The earthed steel casing of a busbar trunking is the only earth for a plug-in box, and this contact has to find it first. Its seat is the underside of a copper link 10 mm wide, with two 2.5 mm rivets 6.5 mm apart along the link. Measure from the rivets' midpoint, away from the link.

- With the box home, the casing's face is 7.6 mm below the seat. Its bare patch is about 66 mm away.
- The box's floor lies 3.5 to 6 mm below the seat. It is open from 46.5 to 73 mm, 11.5 mm wide.
- Another plastic floor lies 5 mm above the seat.
- Phases touch 6.8 mm before the box is home; earth must lead by 2 mm or more.
- Press with 20 to 30 N, and carry fault current until 50 A fuses clear.

20,000 a year.

A lead of 2 mm or more means at least 8.8 mm of spring travel, and I take 9.5. That calls for a long, soft spring, so the contact is a leaf that runs flat for 45 mm. It then slopes down at 40° through the floor's opening to a rounded nose that slides on the steel, and ends in an upturned lip.

The strip is 1.2 mm phosphor bronze. It is 16 mm wide at the root, where it bends most, and tapers to 10 mm. With a mean width of 13 mm and a free length of 61 mm, the stiffness is about 2.8 N/mm, so the nose presses with some 27 N. Root stress is 27 × 61/3.84 = 430 MPa, within reach of spring-hard strip. The knee rises about half the travel and stays under the upper floor.

The smallest section is 12 mm²; fault current is to be tested. The leaf is blanked and formed, then tinned to suit the steel face.

The part in OpenSCAD (millimetres):

```openscad
// Earth contact. Its top face, at z = LEAF_T, lies against the link's underside; x runs from the rivets' midpoint.

$fn = 96;

LENGTH = 180;
SEAM = 54;
STAND = 1.6;
BAR_W = 10;
EARTH_Z = 6;
LEAF_T = 1.2;
LEAF_R = 4;
LEAF_ROOT = 16;
LEAF_TAPER = 40;
LEAF_KNEE = 45;
LEAF_SLOPE = 40;
LEAF_LIP = 5.2;
LEAF_TRAVEL = 9.5;
RIVET_HOLE = 2.6;
RIVET_PITCH = 6.5;
RIVET_PAIR = [-RIVET_PITCH / 2, RIVET_PITCH / 2];

BEND_R = LEAF_R + LEAF_T / 2;  // at the middle of the strip
BEND_STEPS = 24;

function reversed(points) = [for (i = [len(points) - 1 : -1 : 0]) points[i]];

// From the root to the knee, down to the nose that bears on the casing, and up into a lip.
// The line runs at a height of offset above the middle of the strip.
function leaf_path(offset) =
    let (
        drop = EARTH_Z - LEAF_T + STAND + LEAF_TRAVEL + BEND_R * (1 / cos(LEAF_SLOPE) - 1),
        tip = LEAF_KNEE + drop / tan(LEAF_SLOPE),
        mid = LEAF_T / 2,
        knee_centre = [LEAF_KNEE - BEND_R * tan(LEAF_SLOPE / 2), mid - BEND_R],
        nose_centre = [tip, mid - drop + BEND_R / cos(LEAF_SLOPE)],
        lip_end = [tip + LEAF_LIP * cos(LEAF_SLOPE), mid - drop + LEAF_LIP * sin(LEAF_SLOPE)]
    )
    concat(
        [[-BAR_W / 2, mid + offset]],
        [for (i = [0 : BEND_STEPS])
            let (a = LEAF_SLOPE * i / BEND_STEPS)
            knee_centre + (BEND_R + offset) * [sin(a), cos(a)]],
        [for (i = [0 : BEND_STEPS])
            let (a = LEAF_SLOPE * (2 * i / BEND_STEPS - 1))
            nose_centre + (BEND_R - offset) * [sin(a), -cos(a)]],
        [lip_end + offset * [-sin(LEAF_SLOPE), cos(LEAF_SLOPE)]]
    );

// Strip that starts flat on z = 0 and is bent along the path in x and z.
module strip(width, t) {
    rotate([90, 0, 0])
        linear_extrude(height = width, center = true)
            polygon(concat(leaf_path(-t / 2), reversed(leaf_path(t / 2))));
}

// Wide at the root, where it bends most.
module leaf_outline(end) {
    half = [
        [-BAR_W / 2, LEAF_ROOT / 2],
        [BAR_W / 2, LEAF_ROOT / 2],
        [LEAF_TAPER, BAR_W / 2],
        [end, BAR_W / 2]
    ];
    polygon(concat([for (p = half) [p[0], -p[1]]], reversed(half)));
}

// A leaf, drawn free; the casing pushes its nose back by LEAF_TRAVEL, with some 27 N
module leaf() {
    intersection() {
        strip(LEAF_ROOT, LEAF_T);
        linear_extrude(height = 2 * SEAM, center = true)
            difference() {
                leaf_outline(LENGTH);
                for (y = RIVET_PAIR)
                    translate([0, y])
                        circle(d = RIVET_HOLE);
            }
    }
}

leaf();
```
